In a robot's wrist, a small bevel gear's shaft turns at 6,000 rpm in two 6 × 13 × 5 mm ball bearings, and this part houses them. Its seat in the aluminium wrist is the datum. A 16 mm bore runs inward from it, and a round recess of 31 mm diameter and 3.5 mm depth lies outward. Two M3 threads in the seat, 4.8 mm deep, stand 23 mm apart across the centre. The gear-side bearing lies 16 to 21 mm inward and fixes the gear's position. The other lies from 1.5 mm inward to 3.5 mm outward, and must slide, pushed outward by a 1.3 mm high wave spring with about 32 N. A spinning reducer part begins 4.5 mm outward. The gear's force is about 40 N. Quantity: 1,000 a year.

Between a 13 mm bearing and a 16 mm bore there is only 1.5 mm of wall. I use C45 steel, which holds a thin bore round and true.

The sleeve is 24.5 mm long. At the gear's end the bore is 0.008 mm tight on the bearing, which is pressed against a shoulder. At the other end it is 0.01 mm loose, so the spring can move the ring and take up the stack's tolerance. An 11 mm bore between them forms both shoulders, for the fixed bearing and for the spring.

A 30 mm flange, 2 mm thick, sits in the recess and takes two screws. Beyond it a short 16 mm collar carries the wall round the outer bearing and ends 1 mm short of the reducer. The screws are M3 × 6 with button heads: these are 1.65 mm high and clear the spinning part by 0.85 mm, where a cap screw's 3 mm head would strike it. The part is turned and bored from both ends, then drilled.

The model, in FreeCAD:

```python
"""Pinion cartridge. z runs outward along the shaft, and the seat in the wrist lies at z = 37.5."""

import math
import FreeCAD as App
import Part
from FreeCAD import Vector

BEARINGS = {"686": (6, 13, 5)}
PLAY = 0.02
LIGHT_PRESS = 0.008
SLIP = 0.01
MITRE_BACK = 16
SHIM = (6, 8, 0.5)  # behind each mitre gear: chosen from 0.3 to 0.7, in steps of 0.02, for a backlash of 0.03 to 0.08
MITRE_BEARING = MITRE_BACK + SHIM[2]
WAVE_FITTED = 1.3
CARTRIDGE_D, CARTRIDGE_SEAT, CARTRIDGE_END, CARTRIDGE_FLANGE, CARTRIDGE_T, CARTRIDGE_CIRCLE = 16, 37.5, 41, 30, 2, 23
EDGE = 0.3


def polar(radius, angle):
    return radius * math.cos(math.radians(angle)), radius * math.sin(math.radians(angle))


def circle_of(d, count, start=0, centre=(0, 0)):
    return [(centre[0] + x, centre[1] + y) for x, y in (polar(d / 2, start + 360 * k / count) for k in range(count))]


def half_section(outside, inside):
    """The face between steps (diameter, from, to) along z, with its outward corners chamfered."""
    points = [Vector(d / 2, 0, z) for d, a, b in outside for z in (a, b)]
    points += [Vector(d / 2, 0, z) for d, a, b in inside[::-1] for z in (b, a)]
    outline = []
    for before, p, after in zip(points[-1:] + points, points, points[1:] + points[:1]):
        a, b = (p - before).normalize(), (after - p).normalize()
        if a.cross(b).y < 0:
            outline += [p - a * EDGE, p + b * EDGE]
        else:
            outline.append(p)
    return Part.Face(Part.makePolygon(outline + outline[:1]))


def mitre_bores(collar, end):
    """The bearing at the gear is pressed against a shoulder; the one at the shaft's collar slides on the wave spring."""
    _, d, width = BEARINGS["686"]
    fixed, sprung = MITRE_BEARING + width, collar - width - WAVE_FITTED
    return [(d - LIGHT_PRESS, MITRE_BEARING, fixed), (d - 2, fixed, sprung), (d + SLIP, sprung, end)]


def pinion_cartridge():
    face = CARTRIDGE_SEAT + CARTRIDGE_T
    outside = [(CARTRIDGE_D - PLAY, MITRE_BEARING, CARTRIDGE_SEAT), (CARTRIDGE_FLANGE, CARTRIDGE_SEAT, face), (CARTRIDGE_D, face, CARTRIDGE_END)]
    section = half_section(outside, mitre_bores(CARTRIDGE_END, CARTRIDGE_END))
    body = section.revolve(Vector(0, 0, 0), Vector(0, 0, 1), 360)
    screws = [Part.makeCylinder(3.4 / 2, CARTRIDGE_T, Vector(x, y, CARTRIDGE_SEAT)) for x, y in circle_of(CARTRIDGE_CIRCLE, 2)]
    return body.cut(screws)


result = pinion_cartridge()
Part.show(result)
```
